From the centre of a 170 mm ball, with heights toward its neck: this part backs up the ball in the lower joint of a shaker's leg. Under the ball floats a 74 mm shoe, its foot at -90 mm, which needs oil beneath it from a 16 mm pipe on the axis. The housing has a 188 mm bore, its shoulder at -40 and floors at -96 and, within 148 mm, at -112. Above, a retaining ring rests at 0, centred on 237 mm. Twelve M12 screws on 216 mm, from 15 degrees, hold all three; an 8 mm dowel there, at 60 degrees, sets the ring's angle. The ring takes metered oil at 0, 90, 180 and 270 degrees on a 208 mm circle, and returns spent oil at 30, which must fall into the rod. Pressure peaks at 340 bar, the leg's force at 79 kN. It moves with the rod. 36 a year.

The seat rides on the rod, so weight counts, and I turn it from 7075-T6. At 340 bar the shoe pushes the ball up into the ring with 43 cm² x 34 MPa = 146 kN. A pull of 79 kN adds to that, so the twelve screws hold 19 kN each, through a flange of 243 mm, 40 mm thick. Only this flange bears; below it the seat stays 2 mm clear of both housing floors, so it can't rock.

A 4 mm rim with a 237 mm bore centres the ring. The shoe's socket is 74 mm wide and ends at -90.3 mm, which gives the shoe room to float. Round it the hollow has a radius of 87 mm, 2 mm more than the ball. Spent oil gathers there and leaves by a 10 mm hole.

From under the shoe four slanted drillings lead outward. They meet four more that rise to the ring, each threaded M8 for a jet. All slanted holes at the top face start on milled flats.

CAD program (FreeCAD, mm):

```python
"""Ball seat."""

import math

import FreeCAD as App
import Part
from FreeCAD import Vector


def sin(angle):
    return math.sin(math.radians(angle))


def cos(angle):
    return math.cos(math.radians(angle))


def polar(r, angle, z=0):
    return Vector(r * cos(angle), r * sin(angle), z)


PILOT_PLAY = 0.06
QUARTERS = (0, 90, 180, 270)
PIPE_D = 16
BALL_R = 85
POLE_PORT = 10
JOINT_D = 243
JOINT_PILOT = (237, 4)
CUP_D, CUP_DEPTH, CUP_BOSS_R, CUP_BOTTOM, CUP_FLANGE_T, CUP_RELIEF, CUP_SOCKET = 188, 94, 72, 110, 40, 2, -93
SHOE_D = 74
SHOE_FOOT = -90
SHOE_LIFT = 0.3
CUP_WAY_Z, DRAIN_R, DRAIN_ANGLE, OILWAY_R, OILWAY_SINK = -79, 58, 30, 104, (14, 1.1)
JET_SPOT = (9, 3.5)
OILWAY_SPOT = (8, 4)
EXPANDER_D = 10
EXPANDER_L = 11
EXPANDER_SINK = 3
RING_SCREW_R, RING_SCREW_ANGLES, JOINT_PIN_ANGLE = 108, range(15, 360, 30), 60
CUP_SEAL = -50
FACE_GROOVE = (91.3, 94.3, 2)  # radii and depth, for the O-ring between seat and ring
LEAD = 3.5  # how far a drill's body stands out of its hole


def profile_points(points):
    """(r, z) points in the XZ plane."""
    return [Vector(r, 0, z) for r, z in points]


def spin(edges):
    """Revolves a closed profile about z."""
    return Part.Face(Part.Wire(edges)).revolve(Vector(0, 0, 0), Vector(0, 0, 1), 360)


def drill(r, angle, z, slant, d, depth, tap=0, thread=0, spot=None):
    """The body of a hole that runs down from a point and leans toward the axis by slant.

    On a slope the drill starts on a flat, spot: its diameter and depth.
    """
    mouth = (tap or d) / 2
    if spot:
        steps = [(spot[0] / 2, -LEAD), (spot[0] / 2, spot[1]), (mouth, spot[1])]
    else:
        steps = [(mouth, -LEAD)]
    if tap:
        steps += [(mouth, thread), (d / 2, thread)]
    steps += [(d / 2, depth), (0, depth + 0.3 * d), (0, -LEAD)]
    body = spin(Part.makePolygon(profile_points(steps + steps[:1])).Edges)
    turn = App.Rotation(Vector(0, 0, 1), angle) * App.Rotation(Vector(0, 1, 0), 180 + slant)
    body.Placement = App.Placement(polar(r, angle, z), turn)
    return body


def ring_groove(r, root, middle):
    """The groove of an O-ring with a cord of 2.5."""
    return [(r, middle - 1.7), (root, middle - 1.7), (root, middle + 1.7), (r, middle + 1.7)]


def on_sphere(r, radius):
    return math.sqrt(radius ** 2 - r ** 2)


SHOE_FLOOR = SHOE_FOOT - SHOE_LIFT
CUP_R, JOINT_R, RIM_BORE_R = (CUP_D - PILOT_PLAY) / 2, JOINT_D / 2, JOINT_PILOT[0] / 2
HOLLOW_R, MOUTH_R = BALL_R + CUP_RELIEF, BALL_R + 0.15

SEAT_BACK = [(PIPE_D / 2 + 1, -CUP_BOTTOM), (CUP_BOSS_R - 1, -CUP_BOTTOM), (CUP_BOSS_R, 1 - CUP_BOTTOM),
             (CUP_BOSS_R, -CUP_DEPTH), (CUP_R - 1, -CUP_DEPTH), (CUP_R, 3 - CUP_DEPTH),
             *ring_groove(CUP_R, CUP_D / 2 - 2, CUP_SEAL), (CUP_R, -CUP_FLANGE_T)]
SEAT_FRONT = [(JOINT_R - 1, -CUP_FLANGE_T), (JOINT_R, 1 - CUP_FLANGE_T), (JOINT_R, JOINT_PILOT[1]),
              (RIM_BORE_R + 0.5, JOINT_PILOT[1]), (RIM_BORE_R, JOINT_PILOT[1] - 0.5), (RIM_BORE_R, 0), (MOUTH_R, 0),
              (MOUTH_R, -on_sphere(MOUTH_R, HOLLOW_R))]
SEAT_BORE = [(48, -on_sphere(48, HOLLOW_R)), (SHOE_D / 2 + 1, -80), (SHOE_D / 2, -82), (SHOE_D / 2, SHOE_FLOOR),
             (POLE_PORT / 2, SHOE_FLOOR), (POLE_PORT / 2, CUP_SOCKET), (PIPE_D / 2, CUP_SOCKET),
             (PIPE_D / 2, 2 - CUP_BOTTOM), SEAT_BACK[0]]

# The lower seat takes the rod's pipe, and lets both joints' spent oil down into the rod.
outside = profile_points(SEAT_BACK + SEAT_FRONT)
inside = profile_points(SEAT_BORE)
hollow = Part.Arc(outside[-1], Vector(HOLLOW_R * cos(45), 0, -HOLLOW_R * sin(45)), inside[0])  # hollow for the spent oil
seat = spin(Part.makePolygon(outside).Edges + [hollow.toShape()] + Part.makePolygon(inside).Edges)

groove_floor = Vector(0, 0, -FACE_GROOVE[2])
face_groove = Part.makeCylinder(FACE_GROOVE[1], FACE_GROOVE[2], groove_floor).cut(
    Part.makeCylinder(FACE_GROOVE[0], FACE_GROOVE[2], groove_floor))
seat = seat.cut(face_groove)

for angle in (*QUARTERS, DRAIN_ANGLE):
    seat = seat.cut(Part.makeCylinder(OILWAY_SINK[0] / 2, OILWAY_SINK[1], polar(OILWAY_R, angle, -OILWAY_SINK[1])))

holes = [drill(DRAIN_R, 45, -CUP_BOTTOM, 180, 10, 52),  # drain, upward from the bottom
         drill(RING_SCREW_R, JOINT_PIN_ANGLE, 0, 0, 8, 12)]  # joint pin
for angle in QUARTERS:
    # from under the shoe; the plug sits on the step
    holes.append(drill(CUP_R, angle, CUP_WAY_Z, 77, EXPANDER_D, EXPANDER_SINK + EXPANDER_L))
    holes.append(drill(CUP_R, angle, CUP_WAY_Z, 77, 6.8, 62))
    # on to the ring's pockets, tapped M8
    holes.append(drill(OILWAY_R, angle, 0, 24, 6.8, 92, tap=8, thread=12, spot=JET_SPOT))
# the ring's spent oil, into the hollow
holes.append(drill(OILWAY_R, DRAIN_ANGLE, -OILWAY_SINK[1], 40, 6, 46, spot=OILWAY_SPOT))
# clearance holes for the M12 ring screws
holes += [drill(RING_SCREW_R, angle, 0, 0, 13.5, CUP_FLANGE_T + 1) for angle in RING_SCREW_ANGLES]

result = seat.cut(holes).removeSplitter()
Part.show(result)
```
